This part forms the back and ceiling of an incubator chamber, 4 to 65 °C, wet, wiped with ethanol. 1,200 a year.

Datum: x from the middle, y back from the front frame, z up from the chamber floor.

- A U-shaped tub of stainless 304 gives floor and sides, 984 mm apart inside, with small bends at the floor. Its edges end at y 596 and z 471. The seams must be watertight.
- M4 threads in the back, none leaking, at (x, z): fans ±29 and ±359, 187.5; coil ±360, 282.5; heater ±315, 377.5; cut-out −165 and −135, 417.5; baffle ±400, 95.5; outer wall ±425, 127.5 and 437.5.
- M4 threads in the ceiling at x ±400, y 505.
- 24 mm bushings at (−410, 367.5), (410, 237.5), (410, 317.5), (472, 367.5), (−472, 297.5), (0, 437.5), (−472, 417.5).
- Heaviest unit: 1.1 kg.

Back and ceiling are one sheet with one bend, which leaves no seam to weld along the top rear edge. 1 mm stainless 304 stands up to the wet and the ethanol, and welds to the tub without filler of another grade. With units of about a kilogram, stiffness comes from the bend and the welded edges.

The sheet is 984 mm wide, so it drops between the tub's sides. Its outer faces finish flush with the tub's edges, and the corner seams can be welded from outside. The two lower corners are clipped to clear the tub's floor bends.

A 1 mm sheet can't hold an M4 thread. The sixteen screw points in the back and the two in the ceiling are 6 mm holes for closed-end rivet nuts with sealing heads, which also keep liquid in. Laser cutting puts these and the seven 24 mm bushing holes in the flat blank before the fold, whose inside radius is 1 mm.

The model, in FreeCAD:

```python
"""Liner top. The brief's zeros lie at y 3 (back of the front frame) and z 32.5 (chamber floor) here."""

import math

import FreeCAD as App
import Part
from FreeCAD import Vector

SIDES = (-1, 1)
SKIN, SHEET, FRAME_T = 1, 1.5, 2
FRAME_Y = SKIN + FRAME_T
RIVET_NUTS = {4: (6, 15), 5: (7, 19), 6: (9, 22)}  # closed-end rivet nuts by thread: hole and length
BEARER_H = 30
LINER_X, LINER_Y, CEILING_Z = 492, 598, 502.5
LINER_Z = SHEET + BEARER_H
FLOOR_Z = LINER_Z + SKIN
BAFFLE_TOP_Y = 520
BAFFLE_Z = 135
GUTTER_Z = BAFFLE_Z + 5  # the baffle's bottom falls away from the wall
GRILLE_X, GRILLE_Z = 194, 220
BAFFLE_SCREWS = [(s * 400, GUTTER_Z - 12) for s in SIDES]
CEILING_SCREWS = [(s * 400, BAFFLE_TOP_Y - 12) for s in SIDES]
WALL_SCREWS = [(s * 425, z) for s in SIDES for z in (160, 470)]
FAN_EARS, COIL_Z, COIL_EARS, HEATER_Z, HEATER_EARS, CUTOUT, CUTOUT_EARS = 165, 315, 360, 410, 315, (-150, 450), 15
HEATER_SCREWS = [(s * HEATER_EARS, HEATER_Z) for s in SIDES]
CLIMATE_SCREWS = [(x + s * e, z) for s in SIDES for x, z, e in [(-GRILLE_X, GRILLE_Z, FAN_EARS), (GRILLE_X, GRILLE_Z, FAN_EARS),
                  (0, COIL_Z, COIL_EARS), (*CUTOUT, CUTOUT_EARS)]]
VENTS = [(0, 470), (-472, 450)]
BUSHINGS, BUSHING_D = [(-410, 400), (410, 270), (410, 350), (472, 400), (-472, 330), *VENTS], 24


def holes(spots, axis, d, depth=5):
    """Holes that reach depth to both sides of the spots."""
    return [Part.makeCylinder(d / 2, 2 * depth, p - axis * depth, axis) for p in spots]


def bent_sheet(y, z):
    """Wall and ceiling in one sheet, with its outer faces at y and z and the inner radius SKIN."""
    def at(py, pz):
        return Vector(-LINER_X, py, pz)

    def bend(radius):
        k = radius * math.sqrt(0.5)
        return Part.Arc(at(cy + radius, cz), at(cy + k, cz + k), at(cy, cz + radius)).toShape()

    cy, cz = y - 2 * SKIN, z - 2 * SKIN
    profile = Part.Wire([
        Part.makeLine(at(y, FLOOR_Z), at(y, cz)),
        bend(2 * SKIN),
        Part.makeLine(at(cy, z), at(FRAME_Y, z)),
        Part.makeLine(at(FRAME_Y, z), at(FRAME_Y, z - SKIN)),
        Part.makeLine(at(FRAME_Y, z - SKIN), at(cy, z - SKIN)),
        bend(SKIN),
        Part.makeLine(at(y - SKIN, cz), at(y - SKIN, FLOOR_Z)),
        Part.makeLine(at(y - SKIN, FLOOR_Z), at(y, FLOOR_Z)),
    ])
    return Part.Face(profile).extrude(Vector(2 * LINER_X, 0, 0))


y, z = LINER_Y + SKIN, CEILING_Z + SKIN
top = bent_sheet(y, z)

cuts = []
c = math.sqrt(2)
for s in SIDES:  # the lower corners clear the tub's bends
    x = s * LINER_X
    corners = [(x + c, FLOOR_Z), (x, FLOOR_Z + c), (x - c, FLOOR_Z), (x, FLOOR_Z - c), (x + c, FLOOR_Z)]
    diamond = Part.makePolygon([Vector(px, y + SKIN, pz) for px, pz in corners])
    cuts.append(Part.Face(diamond).extrude(Vector(0, -3 * SKIN, 0)))

screws = CLIMATE_SCREWS + HEATER_SCREWS + BAFFLE_SCREWS + WALL_SCREWS
cuts += holes([Vector(px, y, pz) for px, pz in screws], Vector(0, 1, 0), RIVET_NUTS[4][0])
cuts += holes([Vector(px, y, pz) for px, pz in BUSHINGS], Vector(0, 1, 0), BUSHING_D)
cuts += holes([Vector(px, py, z) for px, py in CEILING_SCREWS], Vector(0, 0, 1), RIVET_NUTS[4][0])

result = top.cut(cuts)
Part.show(result)
```
